Two round plates, each 63 mm across and 8 mm thick, meet face to face and must be pulled together by one block on either side. An operator does this many times a week with a hex key.

Measure from the plates' common axis and their seam. Each plate has a notch 18 mm wide. Its end wall stands 23.5 mm from the axis up to 5 mm from the seam, then slopes inward at 45° to the plate's far face. An M5 thread for the block's screw runs radially along the seam, starting 15.5 mm from the axis.

The joint carries 24 N and 2.5 N m. The blocks also fix the angle between the plates, within a quarter of a degree. They must not stand above or below the 16 mm stack, and the screw head must not stick out. We need 3,000 a year.

The 45° walls ask for a vee that draws both plates together as the screw pulls inward. The flanks rub at every change, so I choose C45 steel, milled from flat bar and nickel plated.

The vee's floor stays 1 mm clear of the plates. Otherwise it would land first and the flanks would never load. The block is 17.92 mm wide in the 18 mm notch: 0.08 mm at 23.5 mm radius is under 0.2°. Its leading side edges have 0.5 mm chamfers to find the notch.

At 15.6 mm high it stays 0.2 mm inside each end of the stack. It is 10.3 mm deep, with 7 mm of metal behind the vee. The screw seat takes 3.6 mm of that, enough to sink a 3.5 mm low head, and leaves 3.4 mm to carry it.

The model, in FreeCAD:

```python
"""Clamp block. Its outer face lies on z = 0; the vee draws both ramps together before its floor meets the plates."""

import FreeCAD as App
import Part
from FreeCAD import Vector

EDGE = 0.3
LEAD_IN = 0.5
BASE_D = 63
BASE_R = BASE_D / 2
NOTCH_W, NOTCH_Y, RAMP_FOOT = 18, 23.5, 5  # the 45 degree ramps start RAMP_FOOT from the seam
CLAMP_PLAY = 0.08  # the blocks are the keys that fix the angle between the plates, within 0.2 degrees
CLAMP_W = NOTCH_W - CLAMP_PLAY
CLAMP_H, CLAMP_T, CLAMP_GAP, CLAMP_SEAT = 15.6, 10.3, 1, 3.6
CLAMP_FLOOR, CLAMP_FLOOR_HALF = BASE_R - NOTCH_Y - CLAMP_GAP, RAMP_FOOT - CLAMP_GAP
BOLT_WAY_D = 5.5


def both_sides(corners):
    """The right half of an outline, followed by its mirror image."""
    return corners + [(-y, z) for y, z in reversed(corners)]


block = Part.makeBox(CLAMP_W, CLAMP_H, CLAMP_T, Vector(-CLAMP_W / 2, -CLAMP_H / 2, 0))
block = block.makeChamfer(EDGE, [e for e in block.Edges if e.CenterOfMass.z < 0.01])
block = block.makeChamfer(LEAD_IN, [e for e in block.Edges
                                    if e.CenterOfMass.z > CLAMP_T - 0.01 and abs(e.CenterOfMass.x) > CLAMP_W / 2 - 0.01])

corners = both_sides([(CLAMP_FLOOR_HALF, CLAMP_FLOOR), (CLAMP_FLOOR_HALF + CLAMP_T - CLAMP_FLOOR, CLAMP_T)])
points = [Vector(-CLAMP_W, y, z) for y, z in corners]
vee = Part.Face(Part.makePolygon(points + points[:1])).extrude(Vector(2 * CLAMP_W, 0, 0))
block = block.cut(vee)

bolt_way = Part.makeCylinder(BOLT_WAY_D / 2, CLAMP_T + 2, Vector(0, 0, -1))
cbore = Part.makeCylinder(9.5 / 2, CLAMP_SEAT + 1, Vector(0, 0, -1))
block = block.cut(bolt_way.fuse(cbore))

result = block.removeSplitter()
Part.show(result)
```
